- 80 a year, four to a machine, for a tracked carrier that lifts itself on corner jacks.
- The part stiffens the shelf that a jack pushes up against.
- Datum: the corner where the hull's upright outer face meets the shelf's top.
- The shelf is 12 mm steel, 124 mm wide along the hull. The jack's axis stands 200 mm out from the hull, in the middle of that width.
- The jack's round body, 72 mm across, rises through the shelf. Stay within 160 mm of the hull.
- A 60 mm square steel tube crosses above, in line with the jack, its underside 198 mm over the shelf.
- Load: 12 kN upward on the jack's axis at worst.
- All neighbours are weldable structural steel, painted after welding.

The jack tries to fold the shelf upward about the hull: 12 kN × 0.2 m = 2.4 kNm. An upright rib in line with the jack takes this in its own plane. I cut it from 12 mm S355, like the shelf, so it needs no bending and welds to hull, shelf and tube along three edges.

It fills the full 198 mm of height, but for a bevel that leaves 183 mm at the root. Even if it carried everything alone, its root would see 2.4 kNm / (12 × 183² / 6 mm³) = 36 MPa, which S355 bears easily.

It reaches 140 mm out, which leaves 24 mm to the jack's body. A 60 mm hole sits 70 mm out and 120 mm up. The stress across that section is about 24 MPa, so the hole costs nothing in strength.

The bevel takes 15 mm off the lower inner corner at 45 degrees. Left square, that corner would stand on the weld between shelf and hull: a bead with 8 mm legs would hold the rib 4 mm off both. The bevel clears such a bead by 5 mm.

The part in FreeCAD (millimetres):

```python
"""Jack gusset."""

import FreeCAD as App
import Part
from FreeCAD import Vector

HULL_T = 12
HULL_TOP = 670
JACK_PLATE_Z = 460
BEVEL = 15  # clears the weld between shelf and hull

height = HULL_TOP - JACK_PLATE_Z - HULL_T
points = [
    Vector(BEVEL, 0, 0),
    Vector(140, 0, 0),
    Vector(140, height, 0),
    Vector(0, height, 0),
    Vector(0, BEVEL, 0),
]
gusset = Part.Face(Part.makePolygon(points + points[:1])).extrude(Vector(0, 0, HULL_T))
gusset = gusset.cut(Part.makeCylinder(60 / 2, HULL_T, Vector(70, 120, 0)))

result = gusset
Part.show(result)
```
